In the last gear stage of a drawing robot's joints, an 18-tooth pinion drives a 5 mm wide wheel of 72 teeth, module 0.6, with 0.08 mm of play, and this part must take up that play for loads of up to 0.3 N·m at the wheel. It lies against the wide wheel and turns a little on its 27.9 mm hub, which stands at least 1.7 mm proud; three shoulder screws with M2 threads reach it through the wheel at 16.5 mm radius (60°, 180°, 300°). Three coil springs, 2.2 mm thick, 6.2 mm long when fitted and pressing with 6 N each, lie half sunk in the wheel, in beds 6.5 mm long at 17.3 mm radius (0°, 120°, 240°), and the pair has to be lined up before it meets the pinion, for which the wheel has a 1.5 mm hole at 19 mm radius (75°, anticlockwise as seen from the wheel's side); 9,000 a year, running in grease.

Pushed by the springs, a thin second gear bears on the flank that the wide wheel leaves free. The torque is 3 × 6 N × 17.3 mm = 0.31 N·m.

That puts only 14 N on its teeth, so C45 can stay soft. The blank is turned and bored in one chucking, then hobbed with the same 72 teeth.

- **Thickness:** 1.7 mm, the least length of the hub. It gives the M2 screws four turns of thread.
- **Bore:** 28 mm, so it turns freely with 0.1 mm of play.
- **Spring beds:** three pockets 1.15 mm deep hold the springs' other halves and leave 0.55 mm of floor. They are offset by 0.3 mm from the wheel's beds, which squeezes each spring to length.
- **Angle:** screw holes are turned by 0.21°, the angle that the play allows, so they line up in mesh.
- **Setting hole:** a 1.5 mm pin through both gears holds that angle until the pinion is in.

The part in CadQuery (millimetres):

```python
"""Split wheel. Three shoulder screws keep it on its wheel's hub and leave it free to turn. Its upper face, at z = 29.7, lies against the wide wheel."""

from math import acos, cos, degrees, pi, radians, sin, tan
import cadquery as cq

LEAD = 0.3  # lead-in chamfer of bores and shaft ends
MODULE_2 = 0.6
TEETH_2 = (18, 72)
BACKLASH = 0.04
SPLIT_Z = (28, 29.7)
WHEEL_HUB = 28
SPLIT_R = 16.5
SPLIT_ANGLES = (60, 180, 300)
SPLIT_SCREW_D = 2
SPRING_R, SPRING_ANGLES = 17.3, (0, 120, 240)  # the springs' circle and places
SETTING = (19, 75)  # the setting hole
SPRING_BED, BED_CUTTER, SPRING_SET, SETTING_D = (6.5, 2.4, 1.15), 1.5, 0.3, 1.5  # in mesh the two beds are offset by SPRING_SET
SPRING_D = 2.2
TWIST = degrees(2 * BACKLASH / (MODULE_2 * TEETH_2[1] / 2))  # how far the springs turn a split wheel in mesh: by the backlash


def polar(r, angle):
    return r * cos(radians(angle)), r * sin(radians(angle))


def gear(module, teeth, z0, z1):
    """Involute teeth of 20 degrees, one of them on the x axis."""
    pitch = module * teeth / 2
    base, root, tip = pitch * cos(radians(20)), pitch - 1.25 * module, pitch + module
    middle_r = (root + tip) / 2  # the root circle lies outside the base circle

    def involute(a):
        return tan(a) - a

    def half(r):
        return degrees((pi * module / 2 - BACKLASH) / (2 * pitch) + involute(radians(20)) - involute(acos(base / r)))

    profile = cq.Workplane("XY", origin=(0, 0, z0)).moveTo(*polar(root, -half(root)))
    for k in range(teeth):
        middle = 360 * k / teeth
        profile = (
            profile
            .threePointArc(polar(middle_r, middle - half(middle_r)), polar(tip, middle - half(tip)))
            .threePointArc(polar(tip, middle), polar(tip, middle + half(tip)))
            .threePointArc(polar(middle_r, middle + half(middle_r)), polar(root, middle + half(root)))
            .threePointArc(polar(root, middle + 180 / teeth), polar(root, middle + 360 / teeth - half(root)))
        )
    return profile.close().extrude(z1 - z0)


def through_bore(d, z0, z1):
    r = d / 2
    return (
        cq.Workplane("XZ")
        .polyline([(0, z0), (r + LEAD, z0), (r, z0 + LEAD), (r, z1 - LEAD), (r + LEAD, z1), (0, z1)])
        .close()
        .revolve(360, (0, 0, 0), (0, 1, 0))
    )


wheel = gear(MODULE_2, TEETH_2[1], *SPLIT_Z).cut(through_bore(WHEEL_HUB, *SPLIT_Z))

# Spring beds
along = (SPRING_BED[0] - BED_CUTTER) / 2
bed = (
    cq.Workplane("XY", origin=(SPRING_R, -SPRING_SET, SPLIT_Z[1]))
    .rect(SPRING_BED[1], 2 * along)
    .extrude(-SPRING_BED[2])
    .pushPoints([(0, -along), (0, along)])
    .slot2D(SPRING_D + BED_CUTTER, BED_CUTTER)
    .extrude(-SPRING_BED[2])
)
for angle in SPRING_ANGLES:
    wheel = wheel.cut(bed.rotate((0, 0, 0), (0, 0, 1), angle - TWIST))

# Screw holes and setting hole
result = (
    wheel
    .copyWorkplane(cq.Workplane("XY", origin=(0, 0, SPLIT_Z[1])))
    .pushPoints([polar(SPLIT_R, a - TWIST) for a in SPLIT_ANGLES])
    .hole(SPLIT_SCREW_D)
    .copyWorkplane(cq.Workplane("XY", origin=(0, 0, SPLIT_Z[1])))
    .pushPoints([polar(SETTING[0], SETTING[1] - TWIST)])
    .hole(SETTING_D)
)
```
